- Lets one central screw hold a hollow graphite shaft down on its steel drive shaft.
- Datum: a ledge inside the graphite, facing up. It runs from 60.4 mm diameter out to the wall of an 80.4 bore. It lies 40 above the steel flange on which the graphite stands.
- The steel shaft's end lies 1 mm below the ledge and is tapped M16. The screw's head is 28 across.
- Pull: about 7 kN, when a half-unloaded table tries to tip the shaft.
- Up to 300 °C, in argon with traces of HCl. The steel grows more than the graphite.
- Six a year.

The screw's head is far smaller than the hole in the graphite, so the washer has to bridge it and press gently on a brittle ledge. I turn it from 316L bar, which stands the heat and traces of acid.

At 78 across it covers most of the ledge: 7,000 / (π/4 x (78² - 60.4²)) = 3.7 MPa on the graphite. The 1.2 mm left all round is room to grow; at 300 °C the washer gains about 0.35 in diameter, so it can't burst the shaft.

The hole is 17.5 for the M16. With a thickness of 10, bending averages roughly 50 MPa on a cut across the middle. It peaks at the edge of the hole, where about 1,950 N mm per mm gives 6 x 1,950 / 10² = 117 MPa, about the yield of 316L at 300 °C. Only that edge is so loaded, so the washer holds, but with little in hand: tighten the screw to about 7 kN, 0.2 x 7,000 x 0.016 = 22 N m, and not to the usual torque of an M16. Because the steel shaft ends below the ledge, the flat washer clamps graphite and not steel.

That clamp is firm only when cold. At 300 °C the steel outgrows the 40 of graphite under the ledge by 40 x 280 x 12 x 10⁻⁶ = 0.13 mm; screw and washer give about 0.05 of that, so nearly 0.1 of slack is left. An uneven table tilts on the edge of the shaft's 140 foot, so it can then lean by 0.1 x 620 / 70 = 0.9 at its rim before the washer catches it, though it can't tip over. A slack screw can also back off, and nobody can reach it between five full stacks before they are unloaded.

So two nested disc springs, 31.5 x 16.3 x 1.75 in Inconel 718, must go under the screw's head. At 7 kN they give about 0.47, with screw and washer 0.52; the loss of 0.13 then leaves 7 x (0.52 - 0.13) / 0.52 = 5.2 kN of clamp at 300 °C. The screw keeps about 20 of its 24 of thread. Let the shaft cool before the table is unloaded, and try the screw each time the table stands empty, before it is loaded again.

CAD program (OpenSCAD, mm):

```openscad
// Hub washer. It holds the graphite shaft down on its flange, against the tilt of a part load.

$fn = 192;

HUB_WASHER_D = 78;
HUB_WASHER_T = 10;
HUB_SCREW_CLEAR = 17.5;  // clearance hole for the M16 hub screw

eps = 0.01;

difference() {
    cylinder(d = HUB_WASHER_D, h = HUB_WASHER_T);
    translate([0, 0, -eps])
        cylinder(d = HUB_SCREW_CLEAR, h = HUB_WASHER_T + 2 * eps);
}
```
